A toothed belt drives the reducer that bends a robot's wrist. We have the motor's pulley, with 18 teeth for a 9 mm wide HTD 3M belt, and need the one on the reducer.

Datum is the shoulder on the reducer's input shaft, 20 mm across. From there the shaft is 8 mm in diameter and 9.5 mm long. It has a key 3 mm wide and 8 long, whose top is 5.2 mm from the axis, and an M3 thread in its end. A 22 mm steel disc under that screw clamps whatever you put on.

The motor gives up to 1.43 N m and 6,000 rpm. The reducer's input has to reach 5,470 rpm; beyond that, take all the reduction you can get. It reverses constantly, so keep it light. 1,200 a year.

Speed settles the tooth count. With 19 teeth the motor turns at 5,470 × 19 / 18 = 5,770 rpm; with 20 it would need 6,080, more than it has. So it is 19, and 17.4 mm across the teeth.

The shoulder behind and the disc in front are both larger than that. They guide the belt, and the pulley needs no flanges of its own. It is 10 mm wide: 1 mm more than the belt, and 0.5 mm more than the shaft is long, so the disc clamps the pulley and not the shaft's end.

Aluminium keeps the inertia low. The key presses on it with 1.51 / 0.004 = 380 N over 8 × 1.2 mm, or 39 MPa, which 6061 bears well. The keyway leaves 2 mm of metal under the tooth gaps.

The blank is turned, the tooth gaps are milled from the front, and the keyway is broached.

CAD program (CadQuery, mm):

```python
"""Bend pulley."""

import math
import cadquery as cq

BELT_PITCH = 3
BEND_TEETH = 19
SHAFT, KEY = 8, 3
BORE_CHAMFER = 0.3

PULLEY_WIDTH = 10
GROOVE, GROOVE_DEPTH, GROOVE_END, MOUTH, MOUTH_OUT, KEYWAY = 2, 1.25, 0.3, 2.5, 0.5, 5.4


def pulley_r(teeth):
    return round(teeth * BELT_PITCH / math.tau - 0.38, 2)


teeth = BEND_TEETH
middle = pulley_r(teeth) - GROOVE_DEPTH + GROOVE / 2

# blank with a chamfered bore
pulley = (
    cq.Workplane("XY")
    .circle(pulley_r(teeth))
    .circle(SHAFT / 2)
    .extrude(PULLEY_WIDTH)
    .faces("<Z")
    .edges(cq.selectors.RadiusNthSelector(0))
    .chamfer(BORE_CHAMFER)
)

# keyway
pulley = pulley.cut(
    cq.Workplane("XY")
    .center(KEYWAY / 2, 0)
    .rect(KEYWAY, KEY)
    .extrude(PULLEY_WIDTH + 1)
)

# belt grooves and their wider mouths, closed at the bottom
result = (
    pulley
    .faces(">Z").workplane(origin=(0, 0, PULLEY_WIDTH))
    .polarArray(middle, 0, 360, teeth)
    .circle(GROOVE / 2)
    .cutBlind(GROOVE_END - PULLEY_WIDTH)
    .faces(">Z").workplane(origin=(0, 0, PULLEY_WIDTH))
    .polarArray(pulley_r(teeth) + MOUTH_OUT, 0, 360, teeth)
    .circle(MOUTH / 2)
    .cutBlind(GROOVE_END - PULLEY_WIDTH)
)
```
